A toy robot's legs don't move, but they carry the motor's wires. This is the rear half of the left thigh, and the front half is drawn with it. In mm: x outward from the leg's middle, y back from the seam, z up from the hip's centre.

- Pelvis: an arched opening from x -5.9 outward, round above with radius 12.3 and open below. Inboard, two ribs at x -8 to -6 and -17.3 to -15.5 have slots from z -5.6 to 7.6 and back to y 7.05. The leg must neither turn nor pull out.
- Boot: a slot 12.1 wide, back to y 7.1. A 3 mm pin crosses it at z -29.5, and a deck surrounds it from z -40.7 to -38.9.
- Two 0.9 mm wires enter from the boot and leave upward at x -12.8.
- Shaking the toy by this leg puts 0.5 N·m on the hip and 0.9 N·m on the knee.
- 100,000 yearly.

The wires decide the form: a hollow ABS shell with 1.6 mm walls, split so that they can be laid in before it is closed.

At the hip, a barrel of radius 12 fills the pelvis's opening. A flat-sided stub, 13 mm high, runs inward through both slotted ribs and stops the leg from turning. A flange behind the outer rib keeps it from pulling out. The wires leave through a 4.2 mm hole in the top of the stub, half of it in each part.

At the knee, a tongue reaches down past the pin until its open end lies in the boot's deck. Pin and deck are about 10 mm apart, so 0.9 N·m becomes 90 N at each. The walls round the pin are doubled to 3.2 mm.

One well takes a 2.3 mm screw. It reaches past the seam and sits over the front half's boss, which also lines up the halves.

The part in FreeCAD (millimetres):

```python
"""Left thigh rear.

Heights are above the floor, with the hip's centre at HIP_Z. The solid's x starts at the leg's middle, but LEG_X, LEG_WIRE_X and the pelvis ribs are measured from the toy's middle.
"""

import math
import FreeCAD as App
import Part
from FreeCAD import Vector

DRAFT, RIB_DRAFT = 1.5, 0.6
PLAY = 0.15
SMALL = 2.3
SEAT = 1.6  # plastic under a screw's head
SPIGOT = 1.2  # a boss stands this far in the end of its well
PIN_D = 3.0
PIN_PLAY = 0.15
LEG_WIRE_X, LEG_WIRE_HOLE = 19.7, 4.2
LEG_X, HIP_Z, KNEE_Z, THIGH_WALL = 32.5, 97.5, 68, 1.6
HIP_R, HIP_FACES = 12, (-5.6, 11.2)
SHANK_ROWS = ((74.1, -7.5, 7.5, 8, 3), (75.8, -10.8, 10.2, 10, 3), (78.5, -11, 10.5, 10.3, 3), (81, -9.2, 8.4, 8.6, 3), (83, -7.6, 8.2, 8.2, 3), (86, -5, 8.2, 8.2, 3), (92, -4.6, 8.2, 8, 3))
SHANK_RIB = ((81.2, -0.4), (82.4, 0.8), (83.9, 0.8), (85.1, -0.4))  # height, relief
TONGUE = (5.9, 7, 56.8)
HIP_KEY, HIP_RIB, INNER_RIB = (92, 105, 7), (24.4, 26.6), (15.1, 17.1)  # the key's foot, top and half depth; the pelvis ribs that it lies in
THIGH_SCREW, THIGH_SEAT = (4, 99), -2
LEAN = math.tan(math.radians(DRAFT))


def prism(x0, x1, z0, z1, end, draft):
    """A rectangle drawn along y; it has its size at the parting plane and narrows by the draft toward end."""
    shrink = end * math.tan(math.radians(draft))
    wires = []
    for y, s in ((0, 0), (end, shrink)):
        corners = [Vector(x0 + s, y, z0 + s), Vector(x1 - s, y, z0 + s), Vector(x1 - s, y, z1 - s), Vector(x0 + s, y, z1 - s)]
        wires.append(Part.makePolygon(corners + corners[:1]))
    return Part.makeLoft(wires, True, True)


def turned(profile, origin, along, across):
    """A body of revolution from corners (radius, place along the axis[, fillet])."""
    spots = [origin + across * c[0] + along * c[1] for c in profile]
    bends = []
    for before, spot, after, corner in zip(spots[-1:] + spots, spots, spots[1:] + spots[:1], profile):
        if len(corner) == 2:
            bends.append([spot])
            continue
        come, go = (spot - before).normalize(), (after - spot).normalize()
        r, half = corner[2], come.getAngle(go) / 2
        reach = r * math.tan(half)
        bends.append([spot - come * reach, spot + (go - come).normalize() * (r / math.cos(half) - r), spot + go * reach])
    edges = []
    for bend, following in zip(bends, bends[1:] + bends[:1]):
        if len(bend) == 3:
            edges.append(Part.Arc(*bend).toShape())
        edges.append(Part.makeLine(bend[-1], following[0]))
    return Part.Face(Part.Wire(edges)).revolve(origin, along, 360)


def half_space(side):
    return Part.makeBox(800, 400, 800, Vector(-400, 0 if side > 0 else -400, -400))


def running(steps):
    """The running total of steps, from 0."""
    totals = [0]
    for step in steps:
        totals.append(totals[-1] + step)
    return totals


def spline(points, start, end):
    """A cubic spline through points at the parameters 0, 1, 2..., with the given end derivatives."""
    last = len(points) - 1
    poles = list(points)
    for _ in range(40):
        poles[0] = (points[0] * 3 + start - poles[1]) * 0.5
        for k in range(1, last):
            poles[k] = (points[k] * 6 - poles[k - 1] - poles[k + 1]) * 0.25
        poles[last] = (points[last] * 3 - end - poles[last - 1]) * 0.5
    poles = [points[0], points[0] + start * (1 / 3), *poles[1:-1], points[last] - end * (1 / 3), points[last]]
    curve = Part.BSplineCurve()
    curve.buildFromPolesMultsKnots(poles, [4] + [1] * (last - 1) + [4], [float(k) for k in range(last + 1)], False, 3)
    return curve.toShape()


def section(at, low, high, depth, full_low, full_high, tilt):
    """Half a section of a skin: an arch from low to high that leans in from the parting plane."""
    mid, half, fine = (low + high) / 2, (high - low) / 2, []
    for k in range(201):
        c, s, full = math.cos(k * math.pi / 200), math.sin(k * math.pi / 200), full_high if k < 100 else full_low
        r = (abs(c) ** full + abs(s) ** full) ** (-1 / full)
        fine.append((mid + (half - LEAN * depth * r * s) * r * c, depth * r * s * (0 < k < 200)))
    run = running(math.dist(a, b) for a, b in zip(fine, fine[1:]))
    points = [between(run, fine, run[-1] * k / 12) for k in range(13)]
    ways = [Vector(-LEAN, way, tilt * way).normalize() * (run[-1] / 12) for way in (1, -1)]
    return spline([Vector(u, h, at + tilt * h) for u, h in points], *ways)


def between(places, values, place):
    k = min(max(sum(p <= place for p in places), 1), len(places) - 1)
    t = (place - places[k - 1]) / (places[k] - places[k - 1])
    return [a + (b - a) * t for a, b in zip(values[k - 1], values[k])]


def flowing(rows, grow):
    """Close rows on the smooth curves that the given rows guide, moved outward by grow."""
    rows = [(*r, r[-1])[:6] for r in rows]
    for _ in range(4):
        rows = [rows[0], *(between((0, 1), pair, t) for pair in zip(rows, rows[1:]) for t in (0.25, 0.75)), rows[-1]]
    places, guides = [r[0] for r in rows], []
    for column, out in ((1, -1), (2, 1), (3, 1)):
        slopes = [math.atan2(b[column] - a[column], b[0] - a[0]) for a, b in zip(rows[:1] + rows, rows[1:] + rows[-1:])]
        moved = [(r[0] - out * grow * math.sin(s), r[column] + out * grow * math.cos(s)) for r, s in zip(rows, slopes)]
        moved = [m for k, m in enumerate(moved) if all(m[0] > earlier[0] for earlier in moved[:k])]
        guides.append(([m[0] for m in moved], moved))
    steps = [places[0] - grow + (places[-1] - places[0] + 2 * grow) * k / 200 for k in range(201)]
    return [(s, *(between(*g, s)[1] for g in guides), *between(places, rows, min(max(s, places[0]), places[-1]))[4:]) for s in steps]


def row_at(rows, grow, place):
    fine = flowing(rows, grow)
    return between([r[0] for r in fine], fine, place)


def half_body(arches, ruled=False):
    """The solid under a loft of arches, laid along z and standing on the parting plane."""
    shell = Part.makeLoft([Part.Wire([a]) for a in arches], False, ruled, False, 8)
    rims = sorted((e for e in shell.Edges if abs(e.CenterOfMass.y) < 1e-4), key=lambda e: e.CenterOfMass.z)
    across = sorted((e for e in shell.Edges if abs(e.CenterOfMass.y) > 1e-4), key=lambda e: e.CenterOfMass.z)
    ends = [(e, Part.makeLine(e.Vertexes[0].Point, e.Vertexes[-1].Point)) for e in (across[0], across[-1])]
    up = [e for e in rims if e.CenterOfMass.x < 0]
    down = [e for e in reversed(rims) if e.CenterOfMass.x > 0]
    base = Part.Wire([*up, ends[1][1], *down, ends[0][1]])
    skins = Part.makeCompound([*shell.Faces, *(Part.Face(Part.Wire(list(end))) for end in ends), Part.Face(base)])
    skins.sewShape()
    return Part.Solid(skins.Shells[0])


def skin(rows, grow=0.0):
    """One half of a sculpted body, lofted through its rows; grow moves its skin outward."""
    fine, count = flowing(rows, grow), min(2 * len(rows) + 5, 23)
    run = running(math.hypot(b[0] - a[0], max(abs(b[c] - a[c]) for c in (1, 2, 3))) for a, b in zip(fine, fine[1:]))
    return half_body([section(*between(run, fine, run[-1] * k / (count - 1)), 0.6 * LEAN * (1 - 2 * k / (count - 1))) for k in range(count)])


def belt(rows, levels):
    """A stretch of a skin whose relief changes from one (place, grow) to the next."""
    return half_body([section(*row_at(rows, grow, place), 0) for place, grow in levels], ruled=True)


def boss_d(screw):
    return screw + 2.7


def well_d(screw):
    return screw + 3.0


def well(at, seat, root, screw):
    """The tube of a screw well, whose end takes the boss."""
    r = well_d(screw) / 2 + 1.2
    cup, lean = boss_d(screw) / 2 + 0.1, (root - seat) * math.tan(math.radians(RIB_DRAFT))
    profile = [(0, seat), (cup, seat), (cup + 0.2, seat - SPIGOT), (r, seat - SPIGOT), (r + lean, root), (0, root)]
    return turned(profile, Vector(at[0], 0, at[1]), Vector(0, 1, 0), Vector(0.6, 0, 0.8))


def well_bore(at, seat, root, screw):
    r, clear = well_d(screw) / 2, screw / 2 + PLAY
    lean = (root - seat) * math.tan(math.radians(RIB_DRAFT))
    profile = [(0, seat), (clear, seat), (clear, seat + SEAT), (r, seat + SEAT), (r + lean, root), (0, root)]
    return turned(profile, Vector(at[0], 0, at[1]), Vector(0, 1, 0), Vector(0.6, 0, 0.8))


def inside(clip, shapes):
    """Bosses and ribs, trimmed where they run into the wall; past the parting plane they stand free."""
    return shapes[0].fuse(shapes[1:]).common(clip.fuse(half_space(-1)))


def thigh_body(grow=0.0):
    (inner, outer), r, (wide, deep, low), (foot, top, key) = HIP_FACES, HIP_R + grow, TONGUE, HIP_KEY
    profile = [(0, inner - grow), (r, inner - grow + 0.25), (r, 4.5 + grow / 2, 5 + grow), (r - 4.5 - grow / 2, outer + grow - 0.2, 2.5 + grow), (0, outer + grow)]
    barrel = turned(profile, Vector(0, 0, HIP_Z), Vector(1, 0, 0), Vector(0, 0, 1))
    tongue = prism(-wide - grow, wide + grow, low - 3 * (grow < 0), 77, deep + grow, 1)
    stub = prism(INNER_RIB[0] - LEG_X - grow, 0, foot - grow, top + grow, key + grow, 1)
    return barrel.common(half_space(1)).fuse([skin(SHANK_ROWS, grow), tongue, stub]).removeSplitter()


def thigh_notches():
    """The knee pin's hole, and the way out for the motor's wires."""
    return [
        Part.makeCylinder((PIN_D + PIN_PLAY) / 2, 16, Vector(-8, 0, KNEE_Z), Vector(1, 0, 0)),
        Part.makeCylinder(LEG_WIRE_HOLE / 2, 4, Vector(LEG_WIRE_X - LEG_X, 0, HIP_KEY[1] - 3)),
    ]


def thigh():
    (foot, top, key), x, wide = HIP_KEY, HIP_RIB[0] - LEG_X - 0.1, TONGUE[0]
    pads = [prism(x0, x0 + 2 * THIGH_WALL, KNEE_Z - 3, KNEE_Z + 3, 8, -RIB_DRAFT) for x0 in (wide - 2 * THIGH_WALL, -wide)]  # round the knee pin
    leg = thigh_body()
    leg = leg.fuse(prism(x - 1.8, x, foot + 1, top + 2, key + 1.6, 1)).removeSplitter()  # flange behind the pelvis rib
    leg = leg.fuse(belt(SHANK_ROWS, SHANK_RIB)).removeSplitter()
    leg = leg.cut(thigh_body(-THIGH_WALL))
    leg = leg.fuse(inside(thigh_body(-0.9), [well(THIGH_SCREW, THIGH_SEAT, 14, SMALL), *pads])).removeSplitter()
    for notch in thigh_notches():
        leg = leg.cut(notch)
    leg = leg.cut(well_bore(THIGH_SCREW, THIGH_SEAT, 14, SMALL))
    return leg.removeSplitter()


result = thigh()
Part.show(result)
```
